In a hard landing, a drone's battery bends the tray it lies on. Put a support under the battery's rear end that takes the weight straight to the fuselage shells. One per aircraft, 200 a year.

All in mm, x from the centre plane, z up from the ground; your part stands across the fuselage at y -92:
- Tray: 108 wide, z 55 to 58. In each side edge it has a notch 4 deep and 3.6 long for you. An opening 52 wide in its middle lies right over you, so it rests on you only from x 26 outward on each side.
- Shells: inside, about 81 to each side at mid-height (z 97), with the belly near z 14. The section is a squarish oval that narrows slightly forward.
- A seam strip, 24 wide and 1 thick, runs along the belly inside the shells. It goes in after your part.

The battery is 88 wide and weighs 2.7 kg. At 5 g half of that, 66 N, lands on you. You go in from below, with the tray already in place.

The load is pure compression and some bending in one plane, so a flat bulkhead does it: laser-cut from 3 mm plywood, which bonds well to tray and shells.

- The outline follows the inside of the shells, taken at the narrower front face so that it doesn't bind, less 0.15 mm for adhesive.
- The top edge lies at z 55 under the tray. Two ears rise to z 58 in the tray's notches and locate the frame. Their inner corners have 1 mm chamfers, so that it finds its way in from below.
- A window 48 × 22 mm takes out weight. The tray is open above it, so the 66 N comes down on the solid wood at both sides, between x 26 and the battery's edge at x 44: on 2 × 18 × 3 = 108 mm² that is 0.6 MPa, which is little for plywood. The 9 mm bridge over the window only ties the two sides together.
- At the belly a notch 26 mm wide leaves 1 mm beside and above the seam strip, which would otherwise have to be cut there.

The model, in build123d:

```python
"""Tray frame, drawn lying flat: X is the aircraft's x, Y its height z, and the sheet lies evenly about Z = 0."""

from bisect import bisect
from functools import cache
from itertools import accumulate
from math import copysign, cos, hypot, pi, radians, sin, tan
from build123d import *

PLY = 3  # birch plywood of frames and ribs
BOND = 0.1  # line of adhesive between flat faces: epoxy on wood and carbon, methacrylate on ASA
SKIN_BOND = 0.15  # and on a formed skin
SHELL_BOND = 0.18  # and between the trimmed edges of two shells
SEAM_STRIP = (24, 1)
SEAM = 0.4  # gap round hatches and covers, and at the wing root
SPAN = 2800
ROOT_X, ROOT_Z, ROOT_CHORD = 90, 153, 288  # Z at the leading edge
DIHEDRAL, NOSE_SWEEP, TAIL_SWEEP = 0.7, -1, -2.1
TAPER_X = (330, 450)  # the trailing edge turns into its sweep between these
INCIDENCE, WING_THICK, WING_CAMBER = 2.3, 0.125, 0.04
RAKE_X, RAKE_POWER = 820, 2.7  # where the leading edge starts to curve aft, and how late it bends
UPSWEEP_X, UPSWEEP_POWER = 1030, 3
TIP_Y, TIP_Z, TIP_CHORD = 240, 227, 13
WING_SKIN = 0.7
POD_ROWS = [(-374, 6, 71, 83, 2), (-362, 20, 65, 96, 2.1), (-341, 39, 56, 117, 2.2), (-305, 60, 44, 143, 2.5), (-250, 75, 32, 165, 2.9),
            (-150, 81, 17, 178, 3.2), (-30, 84, 8, 185, 3.3), (100, 84, 6, 187, 3.3), (220, 79, 8, 186, 3.3), (330, 68, 24, 182, 3),
            (440, 44, 68, 176, 2.6), (490, 29, 99, 169, 2.3), (528, 17, 126, 160, 2)]
POD_WALL = 1.4
POD_DRAFT = 2.5
STUB_DEPTH = 60  # the wing stub flares into the pod over this width
STUB_FLARE = {"nose": 26, "tail": 130, "top": 3, "under": 16, "edge": 12}
TRAY_Z = 58
TRAY_WIDTH = 108
BATTERY, BATTERY_Y = (88, 208, 70), -196  # it reaches through the nose frame, to balance the aircraft at a third of the chord
TRAY_FRAME_Y, TRAY_NOTCH = BATTERY_Y + BATTERY[1] / 2, (4, 3.6)  # a low frame under the pack's rear end; depth and width of its notch in each edge of the tray
Z = Vector(0, 0, 1)
CUT = Mode.SUBTRACT


def towards(point, z_dir):
    return Plane(origin=point, z_dir=z_dir).location


def patch(xs, ys, radius=0.0, mode=Mode.ADD):
    """A rectangle between two values of each coordinate."""
    with Locations((sum(xs) / 2, sum(ys) / 2)):
        size = abs(xs[1] - xs[0]), abs(ys[1] - ys[0])
        RectangleRounded(*size, radius, mode=mode) if radius else Rectangle(*size, mode=mode)


def about(middle, size):
    return middle - size / 2, middle + size / 2


def flat_piece(sketch, thickness):
    """Sheet that lies evenly about Z = 0."""
    with BuildPart() as sheet:
        extrude(sketch, amount=thickness / 2, dir=Z, both=True)
    return sheet.part


def half_thickness(u):
    """NACA four-digit thickness at the share u of the chord, for a section one unit thick."""
    return 5 * (0.2969 * u**0.5 - 0.126 * u - 0.3516 * u**2 + 0.2843 * u**3 - 0.1036 * u**4)


def wing_edges(x):
    """Leading edge Y, trailing edge Y and leading edge Z of the wing at x."""
    def straight(at):
        run, blend = at - ROOT_X, TAPER_X[1] - TAPER_X[0]
        taper = min(max(at - TAPER_X[0], 0), blend) ** 2 / (2 * blend) + max(at - TAPER_X[1], 0)
        return run * tan(radians(NOSE_SWEEP)), ROOT_CHORD + taper * tan(radians(TAIL_SWEEP)), ROOT_Z + run * tan(radians(DIHEDRAL))

    (nose, tail, z), tip = straight(x), straight(SPAN / 2)
    rake = max(0, (x - RAKE_X) / (SPAN / 2 - RAKE_X)) ** RAKE_POWER
    rise = max(0, (x - UPSWEEP_X) / (SPAN / 2 - UPSWEEP_X)) ** UPSWEEP_POWER
    return nose + (TIP_Y - tip[0]) * rake, tail + (TIP_Y + TIP_CHORD - tip[1]) * rise, z + (TIP_Z - tip[2]) * rise


def wing_point(x, u, side):
    """A point on the inside of the wing's upper (1) or lower (-1) skin."""
    nose, tail, z = wing_edges(x)
    chord = tail - nose - WING_SKIN
    camber = WING_CAMBER * 5.2 * u * (1 - u) * (1 - 0.5 * u)
    return Vector(x, nose + WING_SKIN + u * chord, z + side * SHELL_BOND / 2 + chord * (camber + side * WING_THICK * half_thickness(u) - u * tan(radians(INCIDENCE))))


def curve(points):
    return Edge.make_spline(points, parameters=list(range(len(points))))


def pod_points(y, half, low, high, fullness):
    """The left half of the pod's outline at y, in even steps; back and belly fall away from the seam by the draft."""
    middle, tall = (low + high) / 2, (high - low) / 2
    lean = half * tan(radians(POD_DRAFT))
    fine = []
    for k in range(401):
        out = sin(k * pi / 400) ** (2 / fullness) if 0 < k < 400 else 0
        fine.append(Vector(half * out, y, middle + (tall - lean * out) * copysign(abs(cos(k * pi / 400)) ** (2 / fullness), 200 - k)))
    run = [0, *accumulate((b - a).length for a, b in zip(fine, fine[1:]))]
    spots = [(bisect(run, s := run[-1] * k / 14) - 1, s) for k in range(1, 14)]
    return [fine[0], *(fine[i] + (fine[i + 1] - fine[i]) * ((s - run[i]) / (run[i + 1] - run[i])) for i, s in spots), fine[-1]]


def pod_section(points):
    step, fall = (points[1] - points[0]).length, -tan(radians(POD_DRAFT))
    ways = [Vector(way, 0, fall).normalized() * step for way in (1, -1)]
    return Wire([Edge.make_spline(points, ways, parameters=list(range(len(points))), scale=False), Edge.make_line(points[-1], points[0])])


def largest_face(solid):
    return solid.faces().sort_by(SortBy.AREA)[-1]


@cache
def pod_hull(wall):
    """The left half of the pod without its stub, wall inside the outer face."""
    rows = [pod_points(*row) for row in POD_ROWS]
    if wall:
        outer = largest_face(pod_hull(0))
        for row in rows:
            for k, point in enumerate(row):
                out = outer.normal_at(point)
                across = Vector(out.X * (0 < k < len(row) - 1), 0, out.Z)
                row[k] = point - across * (wall / across.length**2)
    return Solid.make_loft([pod_section(row) for row in rows])


def stub_point(x, turn):
    """A point on the inside of the wing stub: the wing's root section, flaring toward the pod."""
    f, u, side = (ROOT_X - x) / STUB_DEPTH, (1 - cos(turn)) / 2, copysign(1, sin(turn))
    root, flare = wing_point(ROOT_X, u, side), f * (1 + f) / 2
    y = root.Y + (POD_WALL - WING_SKIN - STUB_FLARE["nose"] * flare) * (1 - u) + (STUB_FLARE["tail"] * flare - POD_WALL) * u
    grow = (STUB_FLARE["top"] if side > 0 else STUB_FLARE["under"]) * f + (STUB_FLARE["edge"] * f + 1.5) * u**3 + WING_SKIN - POD_WALL
    return Vector(x, y, root.Z - side * SHELL_BOND / 2 + grow * sin(turn))


def stub_section(x, depth):
    """The stub's outline at x, depth outside its inner face."""
    points = []
    for turn in (k * pi / 20 for k in range(40)):
        along = (stub_point(x, turn + 1e-3) - stub_point(x, turn - 1e-3)).normalized()
        out = Vector(0, -along.Z, along.Y)
        lean = (stub_point(x + 1, turn) - stub_point(x, turn)).dot(out)
        points.append(stub_point(x, turn) + out * depth * hypot(1, lean))
    return Wire([curve(points[:21]), curve(points[20:] + points[:1])])


@cache
def pod_body(wall, sill=0.0):
    """The left half of the pod with its wing stub, a wall and a sill inside the outer face; a room runs past the open ends."""
    end = ROOT_X - SEAM / 2 + bool(wall)
    stub = Solid.make_loft([stub_section(x, POD_WALL - wall) for x in (ROOT_X - STUB_DEPTH, ROOT_X - STUB_DEPTH / 2, end)])
    return pod_hull(wall + sill).fuse(stub.translate((0, 0, -sill)))


@cache
def pod_spot(x, y, side):
    """The place on the pod's back (1) or belly (-1) at x and y, with Z pointing out of it."""
    hits = pod_body(0).find_intersection_points(Axis((max(abs(x), 0.01), y, 0), (0, 0, 1)))
    point, out = max(hits, key=lambda hit: side * hit[0].Z)
    out = out * copysign(1, side * out.Z)
    return towards((x, y, point.Z), (out.X * (x > 0) - out.X * (x < 0), out.Y, out.Z))


def frame_blank(y, top):
    """The inside of the pod at the narrower face of a frame, up to a height."""
    plane = Plane.XZ.offset(-y - copysign(PLY / 2, y))
    half = plane.to_local_coords((pod_hull(POD_WALL + SKIN_BOND) & Face.make_rect(SPAN, SPAN, plane)).faces()[0])
    half = half if half.normal_at().Z > 0 else -half
    with BuildSketch() as blank:
        add([half, half.mirror(Plane.YZ)])
        patch(about(0, SPAN), (0, top), mode=Mode.INTERSECT)
    return blank.sketch


keel = pod_spot(SEAM_STRIP[0] / 2, TRAY_FRAME_Y, -1).position.Z + POD_WALL + SKIN_BOND + SEAM_STRIP[1]
seat = TRAY_WIDTH / 2 - TRAY_NOTCH[0] + BOND
with BuildSketch() as frame:
    add(frame_blank(TRAY_FRAME_Y, TRAY_Z))
    patch((-seat, seat), (TRAY_Z - PLY, TRAY_Z + PLY), mode=CUT)  # the tray lies between two ears
    chamfer(frame.vertices().group_by(Axis.Y)[-1].sort_by_distance((0, TRAY_Z))[:2], 1)
    patch(about(0, 48), (24, TRAY_Z - 12), 8, CUT)
    patch(about(0, SEAM_STRIP[0] + 2), (0, keel + 1), mode=CUT)  # way of the keel strip

result = flat_piece(frame.sketch, PLY)
```
